On the lead end of a twelve-tooth stator, an insulating piece must hold the coil ends off the iron and carry their terminals and a wiring board; the winding is at 310 V and up to 130 °C, and 20,000 are needed a year. From the stack's face and the motor's axis: the teeth are 4.5 mm wide round a 36 mm bore, slot film stands out 2.6 mm and the 2.9 mm wide wedges in the slots' mouths 4.25 mm, and 1.7 mm holes lie at radius 30.7 on every third tooth; the coils run from radius 21 to 27.7 and build up 3.5 mm; 24 pins, 0.64 mm square, stand at radius 29, 5 degrees either side of each tooth's middle. The board, 62 mm across and 1.2 mm thick, lies 8 mm off the stack and must fit one way only, and earthed metal surrounds all this at radius 32 and, inside, at 18.8 mm.

Everything here hangs on one ring, so it is injection moulded in flame-retardant PBT with 30% glass. All features stand along the axis, and two mould halves make it without slides.

The plate is 2.75 mm thick, just more than the film that stands out of the slots. Two drafted pegs of 1.4 mm clock it on the stack. Each tooth has an inner and an outer cheek, which keep the coil between radius 21 and 27.7. Their ends reach over the film and hold it in.

The outer cheeks are 2.5 mm thick, so they can also take the pins. A 0.64 mm square pin measures 0.9 mm over its corners, which bite in the 0.8 mm round hole.

Three pillars carry the board 1.75 mm clear of the coils. Their lugs are spaced 120, 90 and 150 degrees apart, so the board fits neither turned nor upside down.

The part in CadQuery (millimetres):

```python
"""Terminal insulator. The insulator of the lead end: its outer cheeks take the terminal pins, and three pillars carry and clock the connection ring."""

import math
import cadquery as cq


def polar(r, angle):
    return r * math.cos(math.radians(angle)), r * math.sin(math.radians(angle))


def lean(height, angle):
    return height * math.tan(math.radians(angle))


SLOTS = 12
HALF_PITCH = 180 / SLOTS
BORE_D = 36
TOOTH_W = 4.5
SLOT_MOUTH, SLOT_NECK, SLOT_START, SLOT_END, SLOT_R = 2.2, 19, 20, 30, 1
FIRST_TOOTH = -3 * HALF_PITCH  # where the winding starts
TEETH = [FIRST_TOOTH + 2 * HALF_PITCH * k for k in range(SLOTS)]
INSULATOR_ID, INSULATOR_OD, INSULATOR_PLATE, INSULATOR_MOUTH = 37.8, 63, 2.75, 3.8
PEG_D = 1.4
PEG_H = 1.5
PEG_R = 30.7
GATE_FLAT = INSULATOR_OD / 2 - 0.3  # keeps the stub of the gate clear of the earthed metal round it
COIL_FROM, COIL_TO, COIL_BUILD = 21, 27.7, 3.5  # 20.7 mm2 a side, 58% filled
CHEEK_H, CHEEK_T, CHEEK_W, CHEEK_PLAY = INSULATOR_PLATE + COIL_BUILD, 1.5, 7.2, 0.05
PIN_BLOCK_T, PIN_BLOCK_W = 2.5, 7.8
PIN_IN = 2.6
PIN_HOLE_D = 0.8
PIN_R = 29
PIN_SPREAD = 5
PIN_ANGLES = [(tooth - PIN_SPREAD, tooth + PIN_SPREAD) for tooth in TEETH]  # start and finish of each coil
PIN_SPOTS = [polar(PIN_R, a) for ends in PIN_ANGLES for a in ends]
PILLAR_H, PILLAR_T, PILLAR_W = 8, 1.4, 4.5  # carry the connection ring 1.75 clear of the coil ends
LUG_ANGLES, LUG_W, LUG_H = (30, 150, 240), 2, 1.4  # no turn or mirror maps them onto the ring's notches, so it fits one way only


def rounded_rect(length, width, r):
    return cq.Sketch().rect(length, width).vertices().fillet(r).reset()


def drafted(sketch, z, height, angle, edge=0):
    """A prism that stands on level z (or hangs from it, if height is negative), narrows by its draft and may end in a round edge."""
    prism = cq.Workplane("XY").placeSketch(sketch).extrude(abs(height), taper=angle)
    if edge:
        prism = prism.faces(">Z").edges().fillet(edge)
    if height < 0:
        prism = prism.mirror("XY")
    return prism.translate((0, 0, z))


def slot_side(along, inset=0):
    """Half the width of a slot, so far along its middle line and inset from the iron."""
    return lean(along, HALF_PITCH) - (TOOTH_W / 2 + inset) / math.cos(math.radians(HALF_PITCH))


def stator_slot(height):
    """The slot that lies along +x."""
    half = [(BORE_D / 2 - 1, SLOT_MOUTH / 2), (SLOT_NECK, SLOT_MOUTH / 2), (SLOT_START, slot_side(SLOT_START)), (SLOT_END, slot_side(SLOT_END))]
    neck = cq.selectors.BoxSelector((SLOT_NECK - 0.1, -5, -1), (SLOT_START + 0.1, 5, height + 1))
    return (
        cq.Workplane("XY")
        .polyline([(x, -y) for x, y in half] + half[::-1])
        .close()
        .extrude(height)
        .edges("|Z")
        .edges(">X")
        .fillet(SLOT_R)
        .edges("|Z")
        .edges(neck)
        .fillet(0.3)
    )


def cheek(start, thick, wide):
    """Across the tooth along +x; its wings reach over the ends of the liners and keep them in."""
    outline = rounded_rect(thick, wide, 0.4)
    return drafted(outline, INSULATOR_PLATE, COIL_BUILD, 1).translate((start + thick / 2, 0, 0))


def ring_of(body, count, start=0):
    """Copies of a body, turned evenly about the axis."""
    return (
        cq.Workplane("XY")
        .polarArray(0, start, 360, count)
        .eachpoint(lambda loc: body.val().moved(loc))
    )


def insulator_body(outer_t, outer_w):
    """Its plate lies on the stack at z = 0, round the cuffs of the liners; two cheeks on each tooth hold the coil."""
    mouth = (
        cq.Workplane("XY")
        .center(SLOT_NECK, 0)
        .rect(2, INSULATOR_MOUTH)
        .extrude(INSULATOR_PLATE)
    )
    gate = (
        cq.Workplane("XY")
        .box(1, INSULATOR_OD, INSULATOR_PLATE, centered=(False, True, False))
        .translate((GATE_FLAT, 0, 0))
    )
    peg = drafted(cq.Sketch().circle(PEG_D / 2), 0, -PEG_H, 3, 0.3).translate((PEG_R, 0, 0))
    return (
        cq.Workplane("XY")
        .circle(INSULATOR_OD / 2)
        .circle(INSULATOR_ID / 2)
        .extrude(INSULATOR_PLATE)
        .cut(ring_of(stator_slot(INSULATOR_PLATE), SLOTS))
        .cut(ring_of(mouth, SLOTS))
        .cut(gate)
        .union(ring_of(cheek(COIL_FROM - CHEEK_PLAY - CHEEK_T, CHEEK_T, CHEEK_W), SLOTS, FIRST_TOOTH))
        .union(ring_of(cheek(COIL_TO + CHEEK_PLAY, outer_t, outer_w), SLOTS, FIRST_TOOTH))
        .union(ring_of(peg, 2, FIRST_TOOTH))
    )


middle = INSULATOR_OD / 2 - PILLAR_T / 2 - 0.05
pillar = drafted(rounded_rect(PILLAR_T - 0.1, PILLAR_W, 0.3), INSULATOR_PLATE, PILLAR_H - INSULATOR_PLATE, 0.6)
lug = drafted(rounded_rect(PILLAR_T - 0.3, LUG_W, 0.3), PILLAR_H, LUG_H, 1, 0.25)
post = pillar.union(lug).translate((middle, 0, 0))

insulator = (
    insulator_body(PIN_BLOCK_T, PIN_BLOCK_W)
    .copyWorkplane(cq.Workplane("XY", origin=(0, 0, CHEEK_H)))
    .pushPoints(PIN_SPOTS)
    .hole(PIN_HOLE_D, PIN_IN)
)
# the piece is fitted face down, which mirrors these angles
for angle in LUG_ANGLES:
    insulator = insulator.union(post.rotate((0, 0, 0), (0, 0, 1), -angle))

result = insulator
```
